This is one of the two long walls of a field carrier's deck frame. It carries payload and battery, and helps the deck resist twisting.

Measure from mid-length, the outer face and the underside.

- Ends: welded to cross walls 1,520 mm apart.
- Top, 329 mm up: a welded rail 45 mm wide, centred 50 mm inboard.
- Battery: feet rest inside, held by M8 screws from below, 88 mm inboard, at ±78, ±318, ±406 and ±646 mm. Battery cases begin 105 mm inboard.
- Underneath: a bonded floor sheet.
- Outside: three panels, held by M5 screws from inside, 71 and 293 mm up, 140 mm each side of 0 and ±500 mm.
- Load: 16 kN spread along the length, and 38 N/mm of shear flow from twist.
- Outdoors, in mud and snow.
- 200 a year.

The wall needs a ledge below for the battery, a seat above for the rail and a flat side for panels, so I fold a channel from one 4 mm sheet of S355. Laser cutting and a press brake need no tooling of their own.

The bottom flange reaches 105 mm inboard, just to the battery cases. That leaves 93 mm flat for the floor's adhesive and 17 mm from the M8 holes to the edge. The top flange reaches 75.5 mm, 3 mm past the rail's inner edge, which leaves a ledge for its weld. Both bends have an 8 mm inside radius, twice the thickness.

Bending is mild: 16 kN × 1.52 m / 8 = 3 kN·m gives about 18 MPa. Twist adds 38 / 4 = 9.5 MPa of shear. The top flange sets the thickness, as the rail's middle stands 48 mm from the web's. With the whole 16 kN on the rail, 16,000 / 1,520 × 48 = 505 N·mm on each millimetre of length gives 505 × 6 / 4² = 190 MPa, against a yield of 355 MPa. In 3 mm sheet it would be about 340 MPa, so I keep 4 mm, which is also easier to weld without distortion and stands up to knocks.

The part in OpenSCAD (millimetres):

```openscad
// Side beam. x runs from mid-length; y and z run from the deck's middle and the ground, so the outer face lies at y = 430 and the underside at z = 995.

$fn = 96;
eps = 0.01;

CLEAR_8 = 9;
FOOT_Z = 995;
BAY = 760;
BEAM_Y = 430;
BEAM_LOW = FOOT_Z;
BEAM_HIGH = 1324;
BEAM_T = 4;
MOUNT_Y = 380;
BAR_W = 45;
PANEL_PITCH = 500;
PANEL_LOW = 1046;
PANEL_HIGH = 1308;
PANEL_SCREW_D = 5.5;
MODULE_X = [-526, -198, 198, 526];
MODULE_TAP_X = 120;
MODULE_TAP_Y = 342;
BEAM_BEND = 3 * BEAM_T;
LOW_LIP = 93;
HIGH_LIP = BEAM_Y - BEAM_BEND - MOUNT_Y + BAR_W / 2 + 3;

function arc(centre, r, start, end, steps = $fn / 4) =
    [for (k = [0:steps])
        let (a = start + (end - start) * k / steps)
        centre + r * [cos(a), sin(a)]];

// The folded sheet's section, in y and z.
module section() {
    bend_y = BEAM_Y - BEAM_BEND;
    low = [bend_y, BEAM_LOW + BEAM_BEND];
    high = [bend_y, BEAM_HIGH - BEAM_BEND];
    inner = BEAM_BEND - BEAM_T;

    polygon(concat(
        [[bend_y - LOW_LIP, BEAM_LOW]],
        arc(low, BEAM_BEND, -90, 0),
        arc(high, BEAM_BEND, 0, 90),
        [[bend_y - HIGH_LIP, BEAM_HIGH], [bend_y - HIGH_LIP, BEAM_HIGH - BEAM_T]],
        arc(high, inner, 90, 0),
        arc(low, inner, 0, -90),
        [[bend_y - LOW_LIP, BEAM_LOW + BEAM_T]]
    ));
}

module panel_holes() {
    for (k = [-1:1], x = [-140, 140], z = [PANEL_LOW + 20, PANEL_HIGH - 20])
        translate([k * PANEL_PITCH + x, BEAM_Y + eps, z])
            rotate([90, 0, 0])
                cylinder(d = PANEL_SCREW_D, h = BEAM_T + 2 * eps);
}

module beam_holes() {
    for (centre = MODULE_X, x = [-MODULE_TAP_X, MODULE_TAP_X])
        translate([centre + x, MODULE_TAP_Y, BEAM_LOW - eps])
            cylinder(d = CLEAR_8, h = BEAM_T + 2 * eps);
}

difference() {
    rotate([90, 0, 90])
        linear_extrude(height = 2 * BAY, center = true)
            section();
    panel_holes();
    beam_holes();
}
```
